A launching head tilts between two sheet side plates, with a spherical plain bearing at each. Design the holder that fixes such a bearing to its plate. Datum: the plate's outer face, outward positive.
- Plate: 2 mm steel with a 30.1 mm hole, and three 4.5 mm holes on a 41 mm circle for M4 × 8 screws from inside.
- Bearing: 10 × 19 × 9 mm, outer ring 6 mm wide, ball 16 mm. The outer ring lies from 2.5 to 8.5 mm.
- A 13 mm pivot comes through from inside.
- Loads: 185 N radially at each shot; the head's side thrust pulls the bearing inward.
- Bearings are changed at the club. Dusty air.
- 600 a year.

All the working surfaces are round and share one axis, so I turn the holder from 6061 bar in one go and drill the screw holes afterwards. It stays bare aluminium after tumbling, so no coating alters the bearing's fit.

A 30 mm spigot, 2 mm long, fills the plate's hole and sets the position; the screws only clamp. The 50 mm flange is 5 mm thick and tapped M4, which gives the screws a full grip that 2 mm sheet can't.

The bore is 18.98 mm for a light press on the 19 mm ring. It is open to the outside and ends in a shoulder at 2.5 mm, so inward thrust pushes the ring against solid metal. A worn bearing can be pressed out and a new one put in from outside. The 16.5 mm throat behind the shoulder clears the bearing's ball and leaves 1.75 mm round the pivot.

CAD program (build123d, mm):

```python
"""Tilt housing."""

import math
from build123d import *

def sin(degrees):
    return math.sin(math.radians(degrees))


def cos(degrees):
    return math.cos(math.radians(degrees))


def polar(radius, degrees, x=0, y=0):
    return x + radius * cos(degrees), y + radius * sin(degrees)


SHEET = 2
CHEEK_Y = 54
HOUSING_PILOT_D, HOUSING_D, HOUSING_FLANGE_D, HOUSING_FLANGE_H, HOUSING_PCD, HOUSING_H = 30, 28, 50, 5, 41, 8.5
BEARING_D = 19
BEARING_W = 9
BEARING_OUTER_W = 6
BEARING_BALL = 16
BEARING_Y = 57


def chamfered(corners):
    """A lathe section (diameter, z) or (diameter, z, chamfer), with its chamfers worked out."""
    points = []
    for k, (d, z, *size) in enumerate(corners):
        if not size:
            points.append((d, z))
            continue
        for to_d, to_z, *_ in (corners[k - 1], corners[(k + 1) % len(corners)]):
            share = size[0] / math.hypot((to_d - d) / 2, to_z - z)
            points.append((d + (to_d - d) * share, z + (to_z - z) * share))
    return points


def turn(corners, mode=Mode.ADD):
    """Revolves a lathe section about z."""
    with BuildSketch(Plane.XZ) as section:
        Polygon(*[(d / 2, z) for d, z in chamfered(corners)], align=None)
    revolve(section.sketch, axis=Axis.Z, mode=mode)


def holes(places, d, depth=60, mode=Mode.SUBTRACT):
    """Round holes, each as far above its place as below."""
    with Locations(*places):
        Cylinder(d / 2, depth, mode=mode)


HOUSING_HOLES = [polar(HOUSING_PCD / 2, 120 * k) for k in range(3)]
BEARING_STEP = (BEARING_W - BEARING_OUTER_W) / 2
HOUSING_BORE = BEARING_D - 0.02  # N7
HOUSING_SEAT = BEARING_Y + BEARING_STEP - CHEEK_Y - SHEET  # each outer ring bears inward on its shoulder, so the pair holds the head both ways
HOUSING_SECTION = [
    (HOUSING_BORE, HOUSING_H, 0.3), (HOUSING_D, HOUSING_H, 0.5), (HOUSING_D, HOUSING_FLANGE_H), (HOUSING_FLANGE_D, HOUSING_FLANGE_H, 0.5), (HOUSING_FLANGE_D, 0, 0.5),
    (HOUSING_PILOT_D, 0), (HOUSING_PILOT_D, -SHEET, 0.4), (BEARING_BALL + 0.5, -SHEET, 0.3), (BEARING_BALL + 0.5, HOUSING_SEAT), (HOUSING_BORE, HOUSING_SEAT),
]

with BuildPart() as housing:
    turn(HOUSING_SECTION)
    holes(HOUSING_HOLES, 4)

result = housing.part
```
